- Closes the chamber of a milling head and holds one end of its spindle. It comes off at each cutter change and must return to the same place.
- Datum: spindle axis, y up, x to the left as seen from outside. Housing face: x ±72.5, y -43.5 to 101.5. Chamber: x ±59.5, top at y 96.5, corners 10, open below. M6 threads at x ±66, y -37, 40.5 and 95.
- A bearing cap with a 36 mm sleeve sits on the axis, held by M4 at x ±25; up to 700 N sideways.
- A depth cam's 12 mm journal turns at (0, 78.5); an 8 mm pivot pin ends at (44.5, 78.5).
- The cam's knob turns from -75° to 56°, for 3 to 0 mm of bead left. It needs end stops, a lock and a readable scale. At 0° its pointer lies along +x, and a 4 mm stop pin in the cam points down and reaches 19 from the cam's axis.
- M6 thrust screws steady a fork at x -44.5, y 52.5 and 78.5.
- A rating plate, 62 x 22, is held outside by M3 at (-33, 49) and (17, 49).
- Hot chips inside; 25 a year.

Returning to the same place decides the shape. A spigot 2 deep fits the chamber with 0.05 a side. The chamber is open below, so the pivot pin in its 8.02 hole keeps the cover from sinking. Spigot, outline and all bores are milled in one set-up, so the spindle's end lands where it was. Paint stays off these faces.

The plate is 7 thick, 6061. With the spigot, and less a lead-in of 0.5, the sleeve has 8.5 mm of bore, and 700 N bears with 700 / (36 x 8.5) = 2.3 MPa. The six M6 screws sit in notches open to the edge, 4 deep, which collect no chips and leave 3 under the heads.

Two holes inside take 4 mm stop pins for the cam. Outside, seven ticks round the knob mark each half millimetre, long and short in turn. Both end ticks are long, so without figures 0 and 3 couldn't be told apart: a 0 and a 3, each 3 high, are engraved by them. The 0 stands beyond its tick, but the 3 beside its own, since the rating plate leaves only 1.5 below that tick. An M4 lock screw runs down from the top edge to the cam's journal. It has only 1.5 of metal on its outer side, which the rim's rounding thins over the last 3 until the thread lies open in the last 0.4 at the top edge, so it is to be nipped, not forced. The outer rim is rounded by 3.

The part in CadQuery (millimetres):

```python
"""Cutter cover. The spindle's axis is z, which points into the housing; the housing's face lies at z -40."""

import math
import cadquery as cq

SIDES = (-1, 1)
CLEARANCE = {3: 3.4, 4: 4.5, 5: 5.5, 6: 6.6, 8: 9, 10: 11}
LEAD_IN = 0.5  # at the mouth of a seat
COVER_R = 3
TIGHT, SLIP = -0.02, 0.02  # reamed holes, off the nominal size of their m6 pins
DOWEL_D = 8


def polar(r, angle):
    return r * math.cos(math.radians(angle)), r * math.sin(math.radians(angle))


PLATE_HOLES = 25
TICK_W = 2.2
TICK_DEEP = 0.4
KNOB_BORE = 12
KNOB_PIN_D = 4
HEAD_Z = 51.5
HEAD_HALF = 72.5
HEAD_UNDER = -43.5
HEAD_BLOCK = 101.5
HEAD_R = 5
HEAD_WALL = 13
HEAD_FROM = -40
CHAMBER_TOP = 96.5
POCKET_R = 10
COVER_T, COVER_GRIP, COVER_SPIGOT, COVER_EDGE = 7, 3, 2, 6.5
INNER_ROWS = (HEAD_UNDER + COVER_EDGE, 40.5, HEAD_BLOCK - COVER_EDGE)
INNER_SCREWS = [(s * (HEAD_HALF - COVER_EDGE), y) for s in SIDES for y in INNER_ROWS]
CUTTER_D = 100
CAP_SLEEVE = 36
CAP_FACE = HEAD_FROM - COVER_T
CAP_SCREWS = [(s * 25, 0) for s in SIDES]
CAM_Y = 78.5
CAM_THROW = 1
FORK_PIVOT = 44.5
DEPTH_ROLLER_X = -30
THRUST_SCREWS = [(FORK_PIVOT, y) for y in (52.5, CAM_Y)]  # as seen from outside
DEPTH_SWING, DEPTH_PLAY = CAM_THROW * (FORK_PIVOT - DEPTH_ROLLER_X) / FORK_PIVOT, 0.12
DEPTH_MARKS = [math.degrees(math.asin((HEAD_Z - CUTTER_D / 2 - DEPTH_PLAY - k / 2) / DEPTH_SWING)) for k in range(7)]  # the knob's angle for 0 to 3 left standing
DIAL_FROM, DIAL_LONG, DIAL_SHORT = 11.5, 6, 4  # behind the knob
FIGURE_W, FIGURE_H, FIGURE_R = 2, 3, 0.4
DIAL_FIGURES = [((11.5, 95), [(0, 0, 1, 2)]), ((1, 62), [(-0.5, s * 0.625, 2, 0.75) for s in SIDES])]  # 0 and 3, clear of the rating plate: middle, and what is left standing inside (x, y, width, height)
CAM_STOP_R = 16
CAM_STOP_DEEP = 5.5
CAM_STOP_LEAN = math.degrees(math.asin(KNOB_PIN_D / CAM_STOP_R))
CAM_STOPS = [polar(CAM_STOP_R, a - 90) for a in (DEPTH_MARKS[-1] - CAM_STOP_LEAN, DEPTH_MARKS[0] + CAM_STOP_LEAN)]  # from the cam's axis
HEAD_PLATE = (-8, 49)
PLATE_SCREWS = [(HEAD_PLATE[0] + s * PLATE_HOLES, HEAD_PLATE[1]) for s in SIDES]


def slab(x0, x1, y0, y1, r, z0, z1):
    """A block with round upright corners."""
    return (
        cq.Workplane("XY", origin=((x0 + x1) / 2, (y0 + y1) / 2, min(z0, z1)))
        .rect(abs(x1 - x0), abs(y1 - y0))
        .extrude(abs(z1 - z0))
        .edges("|Z")
        .fillet(r)
    )


def reamed(d, deep):
    """A blind reamed hole; the drill is 0.3 smaller and goes a little further."""
    core = round(d - 0.3, 1)
    end = deep + 0.8
    return (
        cq.Workplane("XZ")
        .polyline([(0, 0), (d / 2, 0), (d / 2, -deep), (core / 2, -deep), (core / 2, -end), (0, -end - 0.3 * core)])
        .close()
        .revolve(360, (0, 0, 0), (0, 1, 0))
    )


inside, back = HEAD_HALF - HEAD_WALL - 0.05, HEAD_FROM + COVER_SPIGOT
outer_face = cq.Workplane(cq.Plane(origin=(0, 0, CAP_FACE), xDir=(-1, 0, 0), normal=(0, 0, -1)))
back_face = cq.Workplane("XY", origin=(0, 0, back))

cover = slab(-HEAD_HALF, HEAD_HALF, HEAD_UNDER, HEAD_BLOCK, HEAD_R, CAP_FACE, HEAD_FROM).faces("<Z").edges().fillet(COVER_R)
cover = cover.union(slab(-inside, inside, HEAD_UNDER, CHAMBER_TOP - 0.05, POCKET_R + 1, HEAD_FROM, back))  # locates in the chamber

# notches for the cover's screws
for x, y in INNER_SCREWS:
    below, above = (COVER_EDGE * (3 if y == end else 1) for end in (min(INNER_ROWS), max(INNER_ROWS)))  # at the corners they open to both edges
    cover = cover.cut(slab(x - math.copysign(COVER_EDGE, x), 2 * x, y - below, y + above, 5, HEAD_FROM - COVER_GRIP, CAP_FACE))

cover = (
    cover.copyWorkplane(back_face)
    .pushPoints(INNER_SCREWS).hole(CLEARANCE[6])
    .copyWorkplane(outer_face)
    .pushPoints([(0, 0)]).cskHole(CAP_SLEEVE, CAP_SLEEVE + 2 * LEAD_IN, 90)
    .copyWorkplane(back_face)
    .pushPoints([(0, CAM_Y)]).hole(KNOB_BORE)
    .copyWorkplane(back_face)
    .pushPoints([(FORK_PIVOT, CAM_Y)]).hole(DOWEL_D + SLIP)
    .copyWorkplane(outer_face)
    .pushPoints(THRUST_SCREWS).cskHole(6, 10, 90)
)

for x, y in CAM_STOPS:
    cover = cover.cut(reamed(KNOB_PIN_D + TIGHT, CAM_STOP_DEEP).translate((x, CAM_Y + y, back)))

for k, angle in enumerate(DEPTH_MARKS):
    tick = slab(DIAL_FROM, DIAL_FROM + (DIAL_SHORT if k % 2 else DIAL_LONG), -TICK_W / 2, TICK_W / 2, 1, 0, TICK_DEEP)
    cover = cover.cut(tick.rotate((0, 0, 0), (0, 0, 1), angle).translate((0, CAM_Y, CAP_FACE)))

for (x, y), islands in DIAL_FIGURES:
    outline = cq.Sketch().rect(FIGURE_W, FIGURE_H).vertices().fillet(FIGURE_R).reset()
    for across, up, wide, high in islands:
        outline = outline.push([(across, up)]).rect(wide, high, mode="s").reset()
    plane = cq.Plane(origin=(x, y, CAP_FACE + TICK_DEEP), xDir=(-1, 0, 0), normal=(0, 0, -1))  # reads from outside
    cover = cover.cut(cq.Workplane(plane).placeSketch(outline).extrude(TICK_DEEP))

# from the cover's top edge onto the cam's journal
depth_lock = cq.Workplane("XZ", origin=(0, CAM_Y, CAP_FACE + COVER_T / 2)).circle(4 / 2).extrude(-(HEAD_BLOCK - CAM_Y))
cover = cover.cut(depth_lock)

cover = (
    cover.copyWorkplane(back_face)
    .pushPoints(CAP_SCREWS).hole(4)
    .copyWorkplane(back_face)
    .pushPoints(PLATE_SCREWS).hole(3)
)

result = cover
```
